Inside an idle rail wheel sit two sealed 6205 bearings (25 x 52 x 15), 10 mm apart. The second is pressed in by its outer ring, with up to about 5 kN, and that force must not pass through the balls of the first. We want the piece that goes between the outer rings.

Around the bearings' axis: the wheel's bore is 51.98. An inner spacer, 32 outside, 25.3 inside and 10 long, lies loose between the inner rings. A 25 mm pin with a 1 mm lead-in is pushed through later, so the inner spacer has to stay near the axis until then. The outer rings' faces are flat from 46 mm diameter outward. Seals and inner rings lie inside that. The seals turn with this piece, while the inner rings stand still.

Both spacers must be equal in length within 0.02. Two per car, 40 a year.

The press force has to go from one outer ring to the other, so the piece is a ring with a rim at full bearing diameter: 51.9 outside, which slides into the 51.98 bore, and 10 long. The rim bears from 46 mm outward to the bearings' rounded corners, which take up to 1.5 mm and so begin at 49 mm. That leaves at least 220 mm², or 22 MPa at 5 kN, so plain S235 is enough.

Inside the rim an 8 mm thick web reaches in to a 33 mm bore. It holds the 32 mm inner spacer within 0.5 of the ring's axis, and the pin's 1 mm lead-in can pick that up. Each face is relieved by 1 mm inside 46, so the web can't press on the seals or rub on the inner rings.

The ring is drilled, turned and parted off the bar, then faced on the second side. That last cut sets the length, which has to match the inner spacer within 0.02; otherwise tightening the pin would load the bearings against each other. It is blackened, since paint would spoil the length.

The model, in FreeCAD:

```python
"""Outer spacer. Its rim lies between the bearings' outer rings, and its web centres the inner spacer."""

import FreeCAD as App
import Part
from FreeCAD import Vector

LEAD_IN = 1
BEARING_D = 52
SHOULDER_BORE = 46
SPACER_L = 10
SPACER_D = 32
RING_D = BEARING_D - 0.1  # a ring between the outer rings, as long as the spacer between the inner ones, takes the press
CENTRING_BORE, SEAL_RELIEF = SPACER_D + 1, 1  # the web keeps the inner spacer in line for the pin, and stands clear of seals and inner rings

ring = Part.makeCylinder(RING_D / 2, SPACER_L)
ring = ring.makeChamfer(LEAD_IN / 2, [e for e in ring.Edges if isinstance(e.Curve, Part.Circle)])
ring = ring.cut(Part.makeCylinder(CENTRING_BORE / 2, SPACER_L))
for z in (0, SPACER_L):
    ring = ring.cut(Part.makeCylinder(SHOULDER_BORE / 2, 2 * SEAL_RELIEF, Vector(0, 0, z - SEAL_RELIEF)))

result = ring
Part.show(result)
```
